We need the front cover that holds a search drone's forward sensors. Measure from the middle plane, from the joint between upper and lower body shell, and forward from the shells' flat nose.

- Stereo camera: two 12 mm lenses, 40 mm left and right, 11 mm up, on one calibrated metal bar. Rims 11.2 mm forward, shoulders 1.5 mm behind them.
- Pilot camera: 16 mm barrel, 11 mm right, 7.5 mm up, rim 11.2 mm forward, shoulder 11.4 mm behind it.
- Infrared ranger: two 10.5 mm windows, one above the other at 13.2 mm pitch, centred 13 mm left and 7.7 mm up, faces 10.7 mm forward, shoulder 4.9 mm behind them.
- The shells' opening behind reaches 21.3 mm to each side, from 1.5 mm below the joint to 17 mm above. Cover it. Round it the nose is shut, and thin walls on the shells carry it on to 10.4 mm from each stereo lens's axis, 15.4 mm from the pilot camera's and 8.9 mm from each infrared window's.
- The upper shell has 2.5 mm holes 29 mm right and 28 mm left, 9 mm up.

Rain and sun; no load beyond handling. 10,000 a year.

Five windows at slightly different depths must be held in one light, rainproof front. I mould it in a UV-stabilised PC-ABS, for the plain one yellows and turns brittle in the sun. It is drawn straight forward, with 1.3 mm walls. A shallow tray 9 mm deep covers the shells' joint, and a round pod rises from it for each lens or window. The stereo and pilot pods stand 11 mm forward and the infrared pods 10.5 mm, so every lens and window ends 0.2 mm proud of its pod once its shoulder is seated. The stereo camera's shoulders meet the pods' inner faces. Without seats of their own, the pilot camera's shoulder would stay 9.9 mm behind its pod's inner face and the ranger's 3.4 mm, and a hole in a 1.3 mm wall doesn't aim them. Two walls beside the pilot camera's barrel therefore reach back to its shoulder, 0.2 mm behind the cover's back edge and inside the shells' opening. They end 0.5 mm below the stereo camera's bar, which arches over that barrel. Four pegs in the corners of the infrared pods reach back to the ranger's shoulder. Both modules are pressed against their seats until their silicone has cured, and need no jig for depth or line. The pilot camera can still turn in its round hole, so it is first set level by its square body.

The stereo bar is calibrated and mustn't be bent by a moulding that has shrunk a little more or less over 80 mm. The right lens therefore gets a round 12.1 mm hole that places the camera. The left one gets a slot with 0.35 mm of play each way along the bar.

A raised rim surrounds the pilot camera. Two bosses behind the face take 2.2 mm tapping screws from inside the shell, so no screw shows or leaks at the front. The holes leave gaps of 0.05 to 0.35 mm round the lenses, so each lens and window is bedded in silicone, and so is the cover's back edge all round. All holes lie along the draw, and the tool needs no side cores.

The part in CadQuery (millimetres):

```python
"""Nose bezel. x points to the drone's left, z up and -y forward; the middle plane is x = 0, the shells' joint z = 149 and their flat nose y = -165."""

import math
import cadquery as cq

NOSE_Y = -165
NOSE_EYES, PILOT_EYE, NOSE_IR = [(-40, 160), (40, 160)], (-11, 156.5), (13, 156.7)
BEZEL_SCREWS = [(-29, 158), (28, 158)]
EYE_D = 12
IR_D = 10.5
IR_PITCH = 13.2
PILOT_D = 16
PILOT_SEAT, IR_SEAT = -0.2, 5.8  # where the shoulders of the pilot camera and the ranger rest, forward of the flat nose
EYE_SLOT = 0.3                  # what the slot adds to the round hole's play, each way along a stereo camera's base


def both(half):
    """A whole outline from its half at +x."""
    return [*half, *((-p[0], *p[1:]) for p in reversed(half))]


def outline(points, inset, z):
    """A counterclockwise polygon with round corners (the third number is that corner's radius), drawn in by inset, at height z."""
    corners = [cq.Vector(p[0], p[1], z) for p in points]
    spans = []
    for k, b in enumerate(corners):
        u, v = (b - corners[k - 1]).normalized(), (corners[(k + 1) % len(corners)] - b).normalized()
        bend = math.atan2(u.cross(v).z, u.dot(v))
        b = b + cq.Vector(-u.y - v.y, u.x + v.x, 0) * (inset / (1 + u.dot(v)))
        radius = max(points[k][2] - math.copysign(1, bend) * inset, 0.4)
        leg = radius * math.tan(abs(bend) / 2)
        spans.append((b - u * leg, b + (v - u).normalized() * (radius * (1 / math.cos(bend / 2) - 1)), b + v * leg))
    edges = []
    for span, after in zip(spans, spans[1:] + spans[:1]):
        edges.append(cq.Edge.makeThreePointArc(*span))
        edges.append(cq.Edge.makeLine(span[-1], after[0]))
    return cq.Wire.assembleEdges(edges)


def tier(points, *levels):
    """A drafted body, built along -y from outlines as (x, z): one outline at each level (height, inset)."""
    body = cq.Solid.makeLoft([outline(points, inset, height) for height, inset in levels], True)
    return cq.Workplane(obj=body).rotate((0, 0, 0), (1, 0, 0), 90)


def turned(profile, at):
    """A body of revolution along -y from its section, as (radius, height)."""
    return (
        cq.Workplane("XY", origin=at)
        .polyline([(r, -h) for r, h in profile])
        .close()
        .revolve(360, (0, 0, 0), (0, 1, 0))
    )


def rod(d, at, length, draft=0):
    """A round boss or core pin; draft narrows it along its length."""
    return turned([(0, 0), (d / 2, 0), (d / 2 - length * slope(draft), length), (0, length)], at)


def slope(degrees):
    return math.tan(math.radians(degrees))


def nose():
    """The flat nose, facing forward, with points as (x, z)."""
    return cq.Workplane("XZ", origin=(0, NOSE_Y, 0))


# The two windows of the infrared ranger.
IR_EYES = [(NOSE_IR[0], NOSE_IR[1] + s * IR_PITCH / 2) for s in (-1, 1)]
BEZEL_PODS = [(at, 21, 11) for at in NOSE_EYES] + [(PILOT_EYE, 31, 11)] + [(at, 18, 10.5) for at in IR_EYES]


def bezel_form(w):
    back = -NOSE_Y - bool(w)
    form = tier(
        both([(20, 146.5, 20), (42, 152, 1), (42, 168.5, 1), (20, 167.5, 20)]),
        (back, w),
        (-NOSE_Y + 9 - w, w + 0.5),
    )
    for (x, z), d, high in BEZEL_PODS:
        r, h = d / 2 - w, high - w - NOSE_Y - back
        form = form.union(turned([(0, 0), (r, 0), (r - 0.3, h - 1), (r - 1.3, h), (0, h)], (x, -back, z)))
    return form


def pilot_seat():
    """The barrel's hole leaves two walls of this pad, and the pilot camera's shoulder meets their ends. The stereo camera's bar passes above them."""
    x, z = PILOT_EYE
    sides = (
        cq.Workplane("XZ", origin=(x, NOSE_Y + 1, z - 1.1))
        .rect(24, 9.8)
        .workplane(offset=12)
        .rect(24.24, 10.04)
        .loft(ruled=True)
    )
    return rod(18, (x, NOSE_Y - PILOT_SEAT, z), 10.1, -0.55).intersect(sides)


room = bezel_form(1.3)
for x, z in BEZEL_SCREWS:
    room = room.cut(rod(4.4, (x, NOSE_Y, z), 12, -1))

rim = turned(
    [(0, 10), (11.8, 10), (11.8, 11), (11.2, 11.8), (9.3, 11.8), (8.8, 11), (0, 11)],
    (PILOT_EYE[0], NOSE_Y, PILOT_EYE[1]),
)  # rim round the pilot camera
bezel = bezel_form(0).union(rim).cut(room).union(pilot_seat())

# the ranger's seats
for s in (-1, 1):
    for t in (-1, 1):
        at = (NOSE_IR[0] + s * 4.7, NOSE_Y - IR_SEAT, NOSE_IR[1] + t * (IR_PITCH / 2 + 4.7))
        bezel = bezel.union(rod(2.4, at, 3.7, -0.55))

bezel = bezel.cut(nose().pushPoints(BEZEL_SCREWS).circle(1.7 / 2).extrude(7))

# A round hole places a stereo camera by one lens, and a slot takes the other.
near, far = NOSE_EYES
bezel = bezel.cut(nose().pushPoints([near]).circle((EYE_D + 0.1) / 2).extrude(30))
bezel = bezel.cut(nose().pushPoints([far]).slot2D(2 * EYE_SLOT + EYE_D + 0.1, EYE_D + 0.1).extrude(30))

# drafted, as it runs through the seat; 16.1 at the front
bezel = bezel.cut(rod(PILOT_D + 0.34, (PILOT_EYE[0], NOSE_Y + 1, PILOT_EYE[1]), 14, 0.55))
bezel = bezel.cut(nose().pushPoints(IR_EYES).circle((IR_D + 0.1) / 2).extrude(30))

result = bezel
```
